The moving plate of a motion platform carries test loads and rests on three joint pads. 50 a year.

Datum: the plate's centre, on its underside.

- Three pads, 120 degrees apart, each reach from 245 to 322 mm out and are 124 mm wide at the inner end.
- Each pad has four M6 threads, 256 and 312 mm out, 13 mm either side of its middle line. Two 6 mm dowels stand on that line, 268 and 300 mm out, and fix its place.
- Each pad is held by two universal joints, centred 285 mm out and 58 mm below the plate's underside.
- Customers' fixtures use M8 screws on a 50 mm grid, over at least 250 mm across. Some are larger than the grid, so nothing may stand above the top face.
- Payload: 100 kg, centred up to 300 mm above the plate, accelerated at 0.5 g in any direction.
- The plate is part of the moving mass, so keep it light.
- People work close to its edges.

Weight and thread depth settle this plate. In 12 mm 6061-T6 it weighs about 7 kg; steel of the same thickness would weigh 20 kg, all of it moving.

Sideways at 0.5 g, with the payload's centre 370 mm above the joints, the hardest loaded pad carries about 780 N, the plate's own weight included. With its whole 285 mm lever, out to the joints, a cut through the middle, some 430 mm wide between the holes, sees 780 × 285 / 10,300 = 22 N/mm². Deflection under a small fixture is still to be measured.

The 12 mm also gives each M8 screw one and a half diameters of thread. There are 37 on the grid, over 300 mm. The pads' M6 heads sit in 6.5 mm counterbores, 0.5 mm below the top, which leave 5.5 mm under them. Two dowels are pressed in at each pad.

The outline is a triangle with cut corners, 210 mm to its long sides and 322 mm to the corners, so it just covers the pads. It is cut by laser, and both edges are chamfered 0.5 mm for the people beside it. So are the six upright edges at the corners, which reach out furthest and would otherwise stay sharp. The pads' sharp outer corners then stand 0.25 mm proud beneath them, so the pads' designer is asked for the same 0.5 mm chamfer on each pad's two outer upright edges.

The part in FreeCAD (millimetres):

```python
"""Top plate."""

import math
import FreeCAD as App
import Part
from FreeCAD import Vector

PADS = (30, 150, 270)
TOP_SIDE, TOP_CORNER, TOP_T, TOP_EDGE = 210, 322, 12, 0.5
PAD_SCREWS = [(x, y) for x in (256, 312) for y in (-13, 13)]
PAD_DOWELS = [(268, 0), (300, 0)]
PAD_SCREW_SUNK = 6.5
GRID_PITCH, GRID_R = 50, 160  # M8 holes for the payload
DOWEL_PRESS = 0.02
CLEARANCE = {4: 4.5, 5: 5.5, 6: 6.6, 8: 9}
COUNTERBORE = {5: 9.5, 6: 11, 8: 14}


def point(turn, x=0, y=0, z=0):
    return App.Rotation(Vector(0, 0, 1), turn).multVec(Vector(x, y, z))


def flank(side, x):
    """Half the width, at x, between two long sides that lie so far from the middle."""
    return (2 * side - x) / math.sqrt(3)


def hexagon(side, corner, turns):
    return [point(turn, corner, s * flank(side, corner)) for turn in turns for s in (-1, 1)]


GRID = [(GRID_PITCH * i, GRID_PITCH * k) for i in range(-3, 4) for k in range(-3, 4) if GRID_PITCH * math.hypot(i, k) < GRID_R]


def bore(top, diameter, depth):
    """A hole down from a point."""
    return Part.makeCylinder(diameter / 2, depth, top - Vector(0, 0, depth))


corners = hexagon(TOP_SIDE, TOP_CORNER, PADS)
outline = []
for i, corner in enumerate(corners):  # the upright edges, which reach out furthest
    for neighbour in (corners[i - 1], corners[(i + 1) % len(corners)]):
        outline.append(corner + (neighbour - corner).normalize() * TOP_EDGE)

plate = Part.Face(Part.makePolygon(outline + outline[:1])).extrude(Vector(0, 0, TOP_T))
rims = [e for e in plate.Edges if abs(e.CenterOfMass.z - TOP_T / 2) > TOP_T / 4]
plate = plate.makeChamfer(TOP_EDGE, rims)

holes = [bore(Vector(x, y, TOP_T), 8, TOP_T) for x, y in GRID]
for turn in PADS:
    for x, y in PAD_SCREWS:
        holes.append(bore(point(turn, x, y, TOP_T), CLEARANCE[6], TOP_T))
        holes.append(bore(point(turn, x, y, TOP_T), COUNTERBORE[6], PAD_SCREW_SUNK))
    for x, y in PAD_DOWELS:
        holes.append(bore(point(turn, x, y, TOP_T), 6 - DOWEL_PRESS, TOP_T))

result = plate.cut(holes).removeSplitter()
Part.show(result)
```
